- Four a year: the core of a drone's aileron, left or right, to be covered with film on both faces.
- Datum: hinge line, and span from the aircraft's middle.
- Hinges at spans 101 and 315 mm. Each has two M2 screws 8.5 mm aft of the line, 4.5 mm either side of its middle.
- A control horn stands at span 74 mm, on two M2 screws 25 and 57 mm aft. All the drive comes in there.
- Travel 30° each way. Drive torque up to 3.4 N m, at full travel, if the other aileron runs free.
- At least 200 cm² of area.
- The hull's side is 45 mm from the middle; stay clear of it.
- Works in air and salt water.

Drive enters at one end only, so the frame has to carry twist outward from the horn. The root is left solid for 21 mm of span round the two horn screws. Beyond it, triangular bays run to the tip. Their diagonals resist racking in the sheet's own plane, but add only about a quarter to the stiffness in twist, which depends mostly on thickness.

So the sheet is 3 mm thick. In 1.6 mm the frame would be too limp in twist. Its stiffness would be about 1.1 N m², and with 3.4 N m spread evenly along the span, 3.2 N m enters the bays and fades to nothing over 0.29 m: 3.2 × 0.29 / 2 / 1.1 = 0.42 rad. The tip would lag the horn by about 24° of its 30° travel. Stiffness grows with the cube of the thickness, so 3 mm gives about 7 N m² and cuts the lag to about 4°.

The frame weighs about 97 g, 45 g more than in 1.6 mm. I ask the wing's designer for M2 × 6 screws at the hinges and M2 × 10 at the horn, which fill their nuts through the thicker sheet, and for about 0.6 N more trim foam to carry the pair under water.

The outline is a rectangle from span 65 to 380 mm, reaching 78 mm aft: about 242 cm², with 20 mm left to the hull. It has no handed features, so the same piece turned over serves the other side.

I cut it by laser from 7075-T6, a strong sheet that needs no tooling, and paint it. The front strip is 14 mm wide and leaves about 6 mm of metal on each side of the hinge screws. The diagonals are 7 mm wide, and the corners have 3 mm radii.

The part in build123d (millimetres):

```python
"""Aileron frame."""

import functools
from build123d import *

CLEAR = {2: 2.2, 3: 3.4, 4: 4.5}
RIB_PITCH = 214
RIB_SPANS = [RIB_PITCH * (k + 0.5) for k in range(4)]
SERVO_PITCH = (49.5, 10)
SERVO_MID = -10.1
ARM_PLANE = 15.6
TAIL_SERVO_AHEAD = 52
CRADLE_SCREW = 13.5
HORN_SCREW = (12, 4)
TAIL_HORN_AT = 2
LEAF_HOLE = (8.5, 4.5)
PLATE = 3  # for stiffness in twist: in 1.6 the tip would lag the horn by 24 degrees
MEMBER = 7
PLATE_GAP = 1.2
CORNER_R = 3
AILERON_ROOT = 65
AILERON_TIP = 380
AILERON_CHORD = 78
HANGER_SPANS = [s - 6 for s in RIB_SPANS[:2]]
AILERON_HORN_SCREWS = (25, 57)
AILERON_HORN_X = 74
COLLAR_STATIONS = (993, 1029)
LUG_SCREW = 27
KEEL_SCREW = 31
ELEVATOR_AT = 1067
ELEVATOR_HINGES = (95, 185)
ELEVATOR_SERVO = 94
RUDDER_AT = 1102
RUDDER_HINGES = (-55, 44, 130)
RUDDER_SERVO = 90
TAIL_ROOT, TAILPLANE_TIP, FIN_TIP, KEEL_ROOT, KEEL_TIP, BALANCE_GAP = 20, 230, 148, -25, -85, 3
FIN_WINDOW = ((-64, 28), (-42, 28), (-60, 66))


def rounded(corners, radius, inset=0):
    """A polygon with round corners, drawn in from its sides by inset."""
    turning = sum(a[0] * b[1] - a[1] * b[0] for a, b in zip(corners, [*corners[1:], corners[0]]))
    with BuildSketch() as shape:
        Polygon(*(corners if turning > 0 else corners[::-1]), align=None)
        if inset:
            offset(amount=-inset, kind=Kind.INTERSECTION)
        fillet(shape.vertices(), radius)
    return shape.sketch


def leaf_holes(way, spans):
    return [(2, way * LEAF_HOLE[0], span + side * LEAF_HOLE[1]) for span in spans for side in (-1, 1)]


def horn_holes(servo):
    return [(2, TAIL_HORN_AT + HORN_SCREW[0], servo - ARM_PLANE + side * HORN_SCREW[1]) for side in (-1, 1)]


def cradle_holes(servo):
    return [(3, -TAIL_SERVO_AHEAD - SERVO_MID + side * SERVO_PITCH[0] / 2, servo + CRADLE_SCREW) for side in (-1, 1)]


def collar_holes(hinge, span):
    return [(3, station - hinge, span) for station in COLLAR_STATIONS]


def truss(front, rear):
    """Triangular bays between two rows of nodes."""
    nodes = [p for pair in zip(front, rear) for p in pair]
    return [nodes[k:k + 3] for k in range(len(nodes) - 2)]


def row(start, end, count):
    return [(start[0] + (end[0] - start[0]) * k / (count - 1), start[1] + (end[1] - start[1]) * k / (count - 1)) for k in range(count)]


PLATES = {  # outline, bays on the middle lines of their members, and screw holes as (size, aft, span)
    "Aileron": ([(PLATE_GAP, AILERON_ROOT), (AILERON_CHORD, AILERON_ROOT), (AILERON_CHORD, AILERON_TIP), (PLATE_GAP, AILERON_TIP)],
                truss(row((12, 83), (12, 377), 5), row((76, 83), (76, 377), 5)),
                [*leaf_holes(1, HANGER_SPANS), *[(2, aft, AILERON_HORN_X) for aft in AILERON_HORN_SCREWS]]),
    "Tailplane": ([(-95, TAIL_ROOT), (-PLATE_GAP, TAIL_ROOT), (-PLATE_GAP, TAILPLANE_TIP), (-53, TAILPLANE_TIP)],
                  [[(-89, 36), (-60, 36), (-36, 94), (-78, 94)], *truss([(-72, 116), (-61, 172), (-50, 227)], [(-12, 116), (-12, 172), (-12, 227)])],
                  [*leaf_holes(-1, ELEVATOR_HINGES), *cradle_holes(ELEVATOR_SERVO), *collar_holes(ELEVATOR_AT, LUG_SCREW)]),
    "Elevator": ([(PLATE_GAP, 16), (35, 16), (124, 92), (97, 280), (-38, 280), (-50, TAILPLANE_TIP + BALANCE_GAP), (PLATE_GAP, TAILPLANE_TIP + BALANCE_GAP)],
                 [[(24, 22), (116, 92), (24, 92)], *truss([(12, 92), (12, 165), (12, 237)], [(121, 92), (110, 165), (100, 237)]),
                  [(12, 237), (100, 237), (94, 277), (12, 277)], [(-45, 237), (12, 237), (12, 277), (-35, 277)]],
                 [*leaf_holes(1, ELEVATOR_HINGES), *horn_holes(ELEVATOR_SERVO)]),
    "Fin": ([(-125, TAIL_ROOT), (-PLATE_GAP, TAIL_ROOT), (-PLATE_GAP, FIN_TIP), (-48, FIN_TIP)],
            [[(-36, 24), (-12, 24), (-12, 88), (-34, 88)], [(-62, 112), (-12, 112), (-12, 145), (-45, 145)]],
            [*leaf_holes(-1, RUDDER_HINGES[1:]), *cradle_holes(RUDDER_SERVO), *collar_holes(RUDDER_AT, LUG_SCREW)]),
    "Lower fin": ([(-124, KEEL_ROOT), (-72, KEEL_TIP), (-PLATE_GAP, KEEL_TIP), (-PLATE_GAP, KEEL_ROOT)],
                  [[(-110, -36), (-70, -82), (-50, -36)], [(-50, -36), (-70, -82), (-12, -82), (-12, -36)]],
                  [*leaf_holes(-1, RUDDER_HINGES[:1]), *collar_holes(RUDDER_AT, -KEEL_SCREW)]),
    "Rudder": ([(PLATE_GAP, KEEL_TIP), (165, KEEL_TIP), (172, -66), (94, 205), (-15, 205), (-46, FIN_TIP + BALANCE_GAP), (PLATE_GAP, FIN_TIP + BALANCE_GAP)],
               [*truss([(12, -82), (12, -10), (12, 62)], [(166, -82), (153, -10), (132, 62)]), *truss([(24, 62), (24, 155)], [(132, 62), (105, 155)]),
                [(-39, 155), (105, 155), (91, 202), (-12, 202)]],
               [*leaf_holes(1, RUDDER_HINGES), *horn_holes(RUDDER_SERVO)]),
}


@functools.cache
def plate_outline(name):
    corners, _, holes = PLATES[name]
    with BuildSketch() as outline:
        add(rounded(corners, CORNER_R))
        for size, aft, span in holes:
            with Locations((aft, span)):
                Circle(CLEAR[size] / 2, mode=Mode.SUBTRACT)
        if name == "Fin":
            add(rounded(FIN_WINDOW, CORNER_R), mode=Mode.SUBTRACT)
    return outline.sketch


name = "Aileron"

with BuildPart() as plate:
    with BuildSketch():
        add(plate_outline(name))
        for bay in PLATES[name][1]:
            add(rounded(bay, CORNER_R, MEMBER / 2), mode=Mode.SUBTRACT)
    extrude(amount=PLATE / 2, both=True)

result = plate.part
```
